This housing closes the tail of a servo motor and holds the rear shaft bearing. Distances are from the motor's flange face, minus toward the tail; angles run about the shaft from +x toward +y, anticlockwise seen from the flange, and +y is up.

- Main housing: joint face at -105.5, bore 99 mm and 3.5 mm deep, four M4 threads at x ±26.5, y ±48.4. Their screws also bond this housing to protective earth.
- Bearing: 35 mm outside, from -141 to -152. It slides under a spring and carries about 490 N.
- Bearing cover: on a face at -160, in the bearing's bore, with three M3 screws on a 45 mm circle from 45°.
- Connection box: on the same face, four M5 screws on an 86 mm circle at 37°, 97°, 217° and 277°.
- Power lead: grommet for a 9 mm hole in a 4 mm wall, at radius 40.5 and 199°. Inside, its clamp needs an M4 thread at radius 28.7 and 224°, at -147.
- Inside: connectors and looped leads, and a guard tube ending at -138. The earth and brake leads come out of the main housing's joint face near x ±16, y 47, and need room there.
- 6,000 a year; outside painted.

A thin cup with many bosses suits pressure die casting in A380. The wall is about 4 mm, and about 2.5 mm at the flutes and at the flats above and below, with draft inside and out.

The joint face, a 3 mm spigot and the 35 mm bearing bore are turned in one chucking, which keeps the bearing in line with the main housing. The bearing's boss is 42 mm across and stops at -139, clear of the guard tube.

The four M4 screws lie almost at the rim. Four ears, 4 mm thick, take them, and a flute behind each ear makes room for screw head and key. The ears get bare spot faces, so the heads don't sit on paint and the screws earth the housing.

Every thread has its own boss on the inside of the rear wall, so the wall itself can stay thin. Four low ribs tie the bearing's boss to the outer part. The M5 holes are cored before they are tapped.

The model, in build123d:

```python
"""Rear housing."""

from functools import cache
from math import cos, radians, sin, tan
from build123d import *

stock = 0.4
lead_in = 0.5
pitch_of = {3: 0.5, 4: 0.7, 5: 0.8, 12: 1}
clear_of = {3: 3.4, 4: 4.5}
drill_point = 140
standing = (Align.CENTER, Align.CENTER, Align.MIN)
flange_w = 128
seam_z = -105.5
frame_d = 103.5
flats_w = 105.5
rib_w = 61.5
rib_corner = 4
corner_x = 26.5
corner_y = 48.4
rear_z, rear_draft, rear_wall = -160, 0.8, 4
ear_t, ear_edge = 4, 1
ear_spot_d, ear_spot_t = 7.6, 0.3  # the corner screws bear on bare spot faces
rear_pad_w, flute_y, flute_r = 44.5, 43, 4.5  # a flute behind each ear makes room for screw head and key
rear_pilot_d, rear_spigot, rear_room_d, rear_bay = 99, 3, 95.4, (36, 100.4)
rear_od = 35
rear_boss_d = 42
rear_boss_z = -139
box_r, box_angles, box_depth = 43, (37, 97, 217, 277), 8  # M5 for the arm's connection box
lead_r, lead_angle, lead_hole = 40.5, 199, 9
boss_z, clamp_angle, clamp_reach, clamp_depth = -147, 224, 8, 7.5  # top of the inner bosses; one takes the power lead's clamp
clamp_r = lead_r * cos(radians(clamp_angle - lead_angle)) - clamp_reach
plate_screw_r = 22.5
plate_screw_angle = 45
plate_depth = 8.5


def polar(r, angle):
    return r * cos(radians(angle)), r * sin(radians(angle))


def level(z):
    return Plane.XY.offset(z)


def rearward(z):
    """A sketch plane that faces the tail; its angles run the other way."""
    return Plane((0, 0, z), (1, 0, 0), (0, 0, -1))


def outline(corners, plane=Plane.XZ):
    """A closed outline; a third number rounds that corner."""
    with BuildSketch(plane) as sketch:
        with BuildLine():
            Polyline(*[c[:2] for c in corners], close=True)
        make_face()
        for corner in corners:
            if len(corner) > 2:
                fillet(sketch.vertices().sort_by_distance((*corner[:2], 0))[0], corner[2])
    return sketch.sketch


def tapped(d, depth):
    """The room of a blind tapped hole, from z = 0 down: thread, three pitches of core hole, drill point."""
    core, floor = (d - pitch_of[d]) / 2, depth + 3 * pitch_of[d]
    with BuildPart() as hole:
        revolve(outline([(0, 0), (d / 2, 0), (d / 2, -depth), (core, -depth), (core, -floor), (0, -floor - core / tan(radians(drill_point / 2)))]), Axis.Z)
    return hole.part


def lobes(plane, r, angles, d, to_r):
    """Round bosses at radius r, each tied to the wall at to_r."""
    with BuildSketch(plane) as sketch:
        for angle in angles:
            with Locations(polar((r + to_r) / 2, angle)):
                SlotCenterToCenter(abs(to_r - r), d, rotation=angle)
    return sketch.sketch


def every(count, start=0):
    return [start + k * 360 / count for k in range(count)]


corner_spots = [(sx * corner_x, sy * corner_y) for sy in (1, -1) for sx in (1, -1)]


@cache
def rear_casting():
    front, floor, end = seam_z + stock, rear_z + rear_wall, seam_z + rear_spigot
    with BuildPart() as core:
        with BuildSketch(rearward(end)) as room:
            Circle(rear_room_d / 2)
            RectangleRounded(*rear_bay, 3)
        extrude(amount=end - floor, taper=1.2)
        fillet(core.edges().group_by(Axis.Z)[0], 1)
        with BuildSketch(level(floor - 1)):
            Circle(rear_boss_d / 2 + 0.4)
        extrude(amount=rear_boss_z - floor + 1, taper=2, mode=Mode.SUBTRACT)
        for sketch in (lobes(level(floor - 1), plate_screw_r, every(3, plate_screw_angle), 7, 20), lobes(level(floor - 1), box_r, box_angles, 10, 46.5),
                       lobes(level(floor - 1), clamp_r, [clamp_angle], 9.4, clamp_r + 0.3)):
            extrude(sketch, boss_z - floor + 1, taper=3, mode=Mode.SUBTRACT)
        with BuildSketch(level(floor - 1)):
            with PolarLocations(35, 4, -10):
                Rectangle(30, 3.4)
        extrude(amount=7, taper=3, mode=Mode.SUBTRACT)
    with BuildPart() as ears:
        with BuildSketch(rearward(front)):
            RectangleRounded(rib_w, flats_w, rib_corner)
        extrude(amount=ear_t + stock, taper=rear_draft)
        fillet(ears.edges().group_by(Axis.Z)[0], ear_edge)
    with BuildPart() as casting:
        with BuildSketch(rearward(front)) as shell:
            Circle(frame_d / 2)
            Rectangle(2 * corner_x, flats_w)
            with GridLocations(rear_pad_w + 20, 2 * flute_y + 20, 2, 2):
                RectangleRounded(20, 20, flute_r, mode=Mode.SUBTRACT)
            fillet([v for v in shell.vertices() if abs(v.Y) > flats_w / 2 - 0.1], 2.5)
            fillet([v for v in shell.vertices() if abs(v.X) > corner_x + 1 and abs(v.Y) > 1], 1.5)
        extrude(amount=front - rear_z + stock, taper=rear_draft)
        add(ears.part)
        with BuildSketch(level(front)):
            Circle(rear_pilot_d / 2 + 0.5)
        extrude(amount=end - front, taper=4)
        add(core.part, mode=Mode.SUBTRACT)
        with Locations(level(rear_z - stock)):
            Cone(rear_od / 2 - 0.9, rear_od / 2 - 0.25, rear_boss_z - rear_z + stock, align=standing, mode=Mode.SUBTRACT)
            with Locations(*[polar(box_r, a) for a in box_angles]):
                Cone(1.85, 1.3, box_depth + 1.5, align=standing, mode=Mode.SUBTRACT)
    return casting.part


rear_outside = [(rear_pilot_d / 2 - 0.02 - lead_in, seam_z + rear_spigot), (rear_pilot_d / 2 - 0.02, seam_z + rear_spigot - lead_in), (rear_pilot_d / 2 - 0.02, seam_z)]
rear_seat = [(rear_od / 2 + lead_in, rear_boss_z), (rear_od / 2, rear_boss_z - lead_in), (rear_od / 2, rear_z - 1)]

with BuildPart() as housing:
    add(rear_casting())
    split(bisect_by=level(rear_z), keep=Keep.TOP)
    revolve(outline([*rear_outside, (flange_w / 2, seam_z), (flange_w / 2, seam_z + rear_spigot)]), Axis.Z, mode=Mode.SUBTRACT)
    revolve(outline([(0, rear_boss_z), *rear_seat, (0, rear_z - 1)]), Axis.Z, mode=Mode.SUBTRACT)
    with Locations(rearward(seam_z - ear_t)), Locations(*corner_spots):
        CounterBoreHole(clear_of[4] / 2, ear_spot_d / 2, ear_spot_t, ear_t + 1)
    with Locations((*polar(clamp_r, clamp_angle), boss_z)):
        add(tapped(4, clamp_depth), mode=Mode.SUBTRACT)
    with Locations(rearward(rear_z)):
        with Locations(*[polar(box_r, -a) for a in box_angles]):
            add(tapped(5, box_depth), mode=Mode.SUBTRACT)
        with PolarLocations(plate_screw_r, 3, -plate_screw_angle):
            add(tapped(3, plate_depth), mode=Mode.SUBTRACT)
        with Locations(polar(lead_r, -lead_angle)):
            Hole(lead_hole / 2, rear_wall + 0.5)

result = housing.part
```
